A work table slides by hand along a steel dovetail rail. Gibs under the table, one on each side, hold it down and straight. 1,000 a year; one design should serve both sides.

Datum: the rail's centre line, y outward, z from the table's underside. The rail's top is 33 mm wide at z 6, its flanks undercut at 76 degrees. A pocket in the table takes the gibs: 78 long, 6 deep, its corners of radius 3.5, with its wall at y 54. On one side there is 1 mm more, and set screws push that gib inward to take up wear. From above, M4 screws come through at 31 each way along the rail, y 38.5, tightened to 1.5 N m into tapped steel plates 18 × 10 × 4 with round ends, which must not turn or stand below the table.

Operators push at the table's end, 89.5 off centre, and the rail may be dry: count on a friction of 0.25.

Acetal slides on steel without much grease and is easily milled. The gib fills the pocket's 6 of depth and is 77 long. Its flank has the rail's 76 degrees and stands off by 0.05. Both sides use the same piece, turned round.

Length decides whether the table jams. Chamfers of 2.5 lead the gib onto the rail and leave 72 bearing. Square flanks would lock at a push 72 / (2 × 0.25) = 144 off centre; the sloping ones bring that down to an estimated 110 to 120, still beyond the table's end.

The chamfers at the back are larger, 3.5. The pocket's corners begin 35.5 from the middle, and with chamfers of 2.5 the gib's back runs straight to 36: it fouls them by 0.04, or by 0.15 if it sits 0.5 to one end, and can't lie flat on the wall. With 3.5 the back ends at 35, or at 35.5 with the gib right at one end, and lies flat; the flank keeps its 72.

Acetal creeps under a screw. At 1.5 N m an M4 pulls about 1,875 N, and the steel plate spreads it over 143 mm²: 13 MPa. Each plate sits in a pocket 4.4 deep with 0.25 round it, so it can't turn and stays above the underside.

The flank is cut in one holding with the back, so that the two are parallel.

The part in build123d (millimetres):

```python
"""Gib. The origin lies on the rail's centre line, midway along the gib and level with the table's underside. The chamfers at the flank lead it onto the rail; those at the back clear the pocket's corners."""

import math
from build123d import *

CLEAR = {3: 3.4, 4: 4.5, 5: 5.5, 6: 6.6, 8: 9}  # ISO 273 medium
RAIL_W = 33
RAIL_T = 6.5
DOVETAIL = 76  # flank angle
FIXTURE_GAP = 0.5
GROOVE_DEPTH = RAIL_T - FIXTURE_GAP
GIB_L, GIB_OUT, GIB_PLAY, GIB_CHAMFER = 77, 54, 0.05, 2.5
GIB_BACK_CHAMFER = 3.5  # as large as the radius of the pocket's corners
GIB_SCREW_X = 31
GIB_SCREW_Y = 38.5
GIB_NUT = (18, 10)
GIB_NUT_PLAY, GIB_NUT_DEPTH = 0.25, 4.4  # its pocket keeps it from turning
DOWN = (Align.CENTER, Align.CENTER, Align.MAX)


def drill(places, d, depth):
    """Flat-bottomed or through holes, against the z axis of each place."""
    with Locations(*places):
        Cylinder(d / 2, depth, align=DOWN, mode=Mode.SUBTRACT)


def undercut(depth):
    """How far a dovetail flank stands back at this depth under the rail's top."""
    return depth / math.tan(math.radians(DOVETAIL))


def gib_nut_pockets():
    with BuildSketch() as pockets, Locations(*[(i * GIB_SCREW_X, GIB_SCREW_Y) for i in (-1, 1)]):
        SlotOverall(*[size + 2 * GIB_NUT_PLAY for size in GIB_NUT], rotation=90)
    return pockets.sketch


edge = RAIL_W / 2 + GIB_PLAY
toe = edge - undercut(GROOVE_DEPTH)
with BuildPart() as gib:
    with BuildSketch(Plane.YZ):
        Polygon((toe, 0), (GIB_OUT, 0), (GIB_OUT, GROOVE_DEPTH), (edge, GROOVE_DEPTH), align=None)
    extrude(amount=GIB_L / 2, both=True)
    with BuildSketch() as plan:
        with Locations((0, (toe + GIB_OUT) / 2)):
            Rectangle(GIB_L, GIB_OUT - toe)
        chamfer(plan.vertices().group_by(Axis.Y)[0], GIB_CHAMFER)
        chamfer(plan.vertices().group_by(Axis.Y)[-1], GIB_BACK_CHAMFER)
    extrude(amount=GROOVE_DEPTH, mode=Mode.INTERSECT)
    extrude(gib_nut_pockets(), GIB_NUT_DEPTH, mode=Mode.SUBTRACT)
    drill([(i * GIB_SCREW_X, GIB_SCREW_Y, GROOVE_DEPTH) for i in (-1, 1)], CLEAR[4], GROOVE_DEPTH)

result = gib.part
```
